A dry cabinet's door closes against a front frame, and this bar forms its left post, head and sill. It fits between cube corners of 25 mm, 505 mm apart, on 22 mm square plugs. From the frame's outer edge, the door's sponge gasket lands on the front face between 4.5 and 10 mm; on the post, a magnetic tape is stuck between 12 and 25 mm and pulls with 60 N along its length. Behind the bar a 5 mm wall panel and its 2 mm seal lie 1.5 to 8.5 mm from the outer side face, with the panel's edge 3 mm from the bar's body. Nothing may project into the door opening. The yearly need is 3,000.

The gasket needs a straight, flat face, and the panel needs a groove along the whole length. An extrusion in 6063-T6 gives both, and anodising finishes it.

The body is a 25 mm square tube with 1.5 mm walls, flush with the corners. Its front face is plain across the full width, with a 1 mm radius at the outer edge and 0.5 mm at the inner one, so gasket and tape both have a flat seat. Under 60 N spread along 505 mm the tube bows by about 0.1 mm, which hardly changes the gasket's squeeze.

One pair of fins points backwards, away from the opening. They are 10 mm high and 7 mm apart, and lap the panel by 7 mm. Their ends are mitred at 45° to meet the neighbouring fins, while the tube's ends are square and seat on the corners.

The model, in FreeCAD:

```python
"""Front bar."""

import FreeCAD as App
import Part
from FreeCAD import Vector

SIZE = 555  # the cabinet is a cube
TUBE = 25
WALL = 1.5
FIN = 10  # height of the fins that hold a pane
GROOVE = 7
GROOVE_BACK = GROOVE + 2 * WALL
EDGE_R = 1
TIP_R = 0.5
BAR_L = SIZE - 2 * TUBE


def long_edges(shape):
    """The edges that run the whole length of the bar."""
    return [e for e in shape.Edges if e.Length > BAR_L - 1]


# A tube with one pair of fins at its back, the outer one flush with the side face, y = 0. The front face is x = 0.
section = [
    (0, 0),
    (TUBE + FIN, 0),
    (TUBE + FIN, WALL),
    (TUBE, WALL),
    (TUBE, WALL + GROOVE),
    (TUBE + FIN, WALL + GROOVE),
    (TUBE + FIN, GROOVE_BACK),
    (TUBE, GROOVE_BACK),
    (TUBE, TUBE),
    (0, TUBE),
    (0, 0),
]
outline = Part.makePolygon([Vector(x, y, -BAR_L / 2) for x, y in section])
part = Part.Face(outline).extrude(Vector(0, 0, BAR_L))
part = part.makeFillet(TIP_R, [e for e in long_edges(part) if e.CenterOfMass.Length > 0.1])
part = part.makeFillet(EDGE_R, [e for e in long_edges(part) if e.CenterOfMass.Length < 0.1])

bore = Part.makeBox(TUBE - 2 * WALL, TUBE - 2 * WALL, BAR_L, Vector(WALL, WALL, -BAR_L / 2))
bore = bore.makeFillet(TIP_R, long_edges(bore))
part = part.cut(bore)

# The fins are mitred at both ends.
corner = Part.makePolygon([
    Vector(TUBE, 0, BAR_L / 2),
    Vector(TUBE + FIN, 0, BAR_L / 2 - FIN),
    Vector(TUBE + FIN, 0, BAR_L / 2),
    Vector(TUBE, 0, BAR_L / 2),
])
mitre = Part.Face(corner).extrude(Vector(0, GROOVE_BACK + TIP_R, 0))
part = part.cut(mitre)
part = part.cut(mitre.mirror(Vector(0, 0, 0), Vector(0, 0, 1)))

result = part
Part.show(result)
```
